This piece insulates the lower half of a fan motor's core from its winding and sets the core's height over the circuit board. Depths count down from the core's lower face.

- Core: 7 mm high, shared equally with an insulator from above. Four slots from radius 5.35 to 8 mm, teeth 2 mm wide, slot openings 1.6 mm, corners R0.3.
- Through the middle: a fixed tube, 8.6 mm across.
- Board: its top lies 3.4 mm down.
- Around it: a turning magnet with an 18.2 mm bore.
- Each tooth takes 64 turns of 0.17 mm wire, wound by a flyer; the wire must not slip off.
- Two knurled 0.6 mm pins with 1 mm shoulders press in by 1.3 mm, at radius 5.6 mm behind two neighbouring slots. Leave 1.3 mm above the board at each for winding on and soldering the wire's end.
- Up to 100 °C beside the board; flame retardant.
- 500,000 a year.

The slots have to be lined, the wire kept in and the board spaced, all in one piece. A moulding in PA6 V0 does this without undercuts. It melts near 220 °C, so the soldering at the pins must be quick.

Liners 0.6 mm thick reach 3.4 mm into the slots, just short of half the core. They are drafted, with 0.05 mm of play to the steel.

The end plate is 16.6 mm across, 0.8 mm a side inside the magnet. At its edge four cheeks, 0.8 mm thick, rise 2.1 mm and stop the wire from slipping outward. A collar does the same on the inside. It is 3.4 mm high and rests on the board, so it also sets the core's height. Its 8.8 mm bore clears the tube.

The pins stand in 1.7 mm posts. Their blind holes are 0.56 mm wide, a 0.04 mm press fit, and 1.45 mm deep. Round each pin the collar is cut back by 1.3 mm to free the wire's end.

The part in CadQuery (millimetres):

```python
"""Lower insulator. Fitted upside down, its collar on the board. The pins stand in blind holes in the collar, which is cut back round them."""

import math

import cadquery as cq

TUBE_Z = 2.3
TUBE_GRIP = 3.5
BOARD_T = 0.8
POLES = 4
CORE_Z = 10
CORE_R = 8.8
SHOE_R = 8
YOKE_R = 5.35
TOOTH_W = 2
SLOT_W = 1.6
SLOT_CORNER = 0.3
LINER_T, LINER_H, PLAY, PLATE_R, COLLAR_R, COLLAR_BORE, CHEEK_T, CHEEK_H, CHEEK_W = 0.65, 3.4, 0.05, 8.3, 5.9, 8.8, 0.8, 2.1, 7.2
COIL_T = 2
PIN_R, PIN_AT = 5.6, (315, 45)  # in the collar, behind two neighbouring slots, so that the board fits one way only
PIN_D = 0.6
PIN_END = 0.1
PIN_GRIP = 0.04
PIN_POST_D, WRAP_L, WRAP_W = 1.7, 1.3, 3  # WRAP: the room between post and board, where the wire's end is wound on
BOARD_Z = TUBE_Z + TUBE_GRIP
COLLAR_H = CORE_Z - BOARD_Z - BOARD_T


def turned(*points):
    """A solid of revolution about z, from (radius, height) points."""
    return cq.Workplane("XZ").polyline(points).close().revolve(360, (0, 0, 0), (0, 1, 0))


def around(shape, count, start=0):
    ring = shape.rotate((0, 0, 0), (0, 0, 1), start)
    for k in range(1, count):
        ring = ring.union(shape.rotate((0, 0, 0), (0, 0, 1), start + k * 360 / count))
    return ring


def slots(inset, opening):
    """The four winding slots and their openings, drawn in by inset, from z = 0 down."""
    tooth = cq.Workplane(origin=(CORE_R / 2, 0, 0)).rect(CORE_R, TOOTH_W + 2 * inset).extrude(-LINER_H)
    mouth = cq.Workplane(origin=(SHOE_R, 0, 0)).rect(2.4, opening).extrude(-LINER_H)
    plan = (
        cq.Workplane()
        .circle(SHOE_R - inset)
        .circle(YOKE_R + inset)
        .extrude(-LINER_H)
        .cut(around(tooth, POLES))
    )
    if inset < SLOT_CORNER:
        plan = plan.edges("|Z").fillet(SLOT_CORNER - inset)
    return plan.union(around(mouth, POLES, 45))


def insulator(collar_h):
    """An end plate on z = 0, with liners half way down the slots, and a collar and four cheeks that keep the wire in."""
    window, bore, high = slots(LINER_T, SLOT_W + 0.2), COLLAR_BORE / 2, LINER_T + CHEEK_H
    rim = (
        cq.Workplane(origin=(0, 0, LINER_T))
        .circle(PLATE_R)
        .circle(PLATE_R - CHEEK_T)
        .extrude(high)
    )
    cheek = (
        cq.Workplane("YZ", origin=(0, 0, LINER_T))
        .rect(CHEEK_W, 2 * CHEEK_H)
        .extrude(PLATE_R)
        .edges("|X")
        .fillet(COIL_T)
        .intersect(rim)
    )
    half = cq.Workplane().circle(PLATE_R).extrude(LINER_T).cut(window.translate((0, 0, LINER_T)))

    # the liners' walls get thinner downwards, by 0.5 degrees on each side
    draft = LINER_H * math.tan(math.radians(0.5))
    for face in slots(PLAY, SLOT_W).cut(window).faces(">Z").vals():
        outline = face.outerWire()
        tip = outline.offset2D(-draft, "intersection")[0].translate(cq.Vector(0, 0, -LINER_H))
        half = half.union(cq.Workplane(obj=cq.Solid.makeLoft([outline, tip], True)))

    return (
        half.union(around(cheek, POLES))
        .union(turned((0, 0), (COLLAR_R, 0), (COLLAR_R - 0.1, collar_h), (0, collar_h)))
        .cut(turned((0, 0), (bore, 0), (bore + 0.1, collar_h), (0, collar_h)))
    )


post = COLLAR_H - WRAP_L
post_top = cq.Workplane(origin=(0, 0, post))
lower = insulator(COLLAR_H)
for at in PIN_AT:
    lower = (
        lower.union(cq.Workplane().polarArray(PIN_R, -at, 360, 1).circle(PIN_POST_D / 2).extrude(post))
        .copyWorkplane(post_top)
        .polarArray(PIN_R, -at, 360, 1)
        .rect(WRAP_W, WRAP_W)
        .cutBlind(WRAP_L)
        .copyWorkplane(post_top)
        .polarArray(PIN_R, -at, 360, 1)
        .cskHole(PIN_D - PIN_GRIP, PIN_D + 2 * PIN_END, 82, depth=post - LINER_T)
    )

result = lower
```
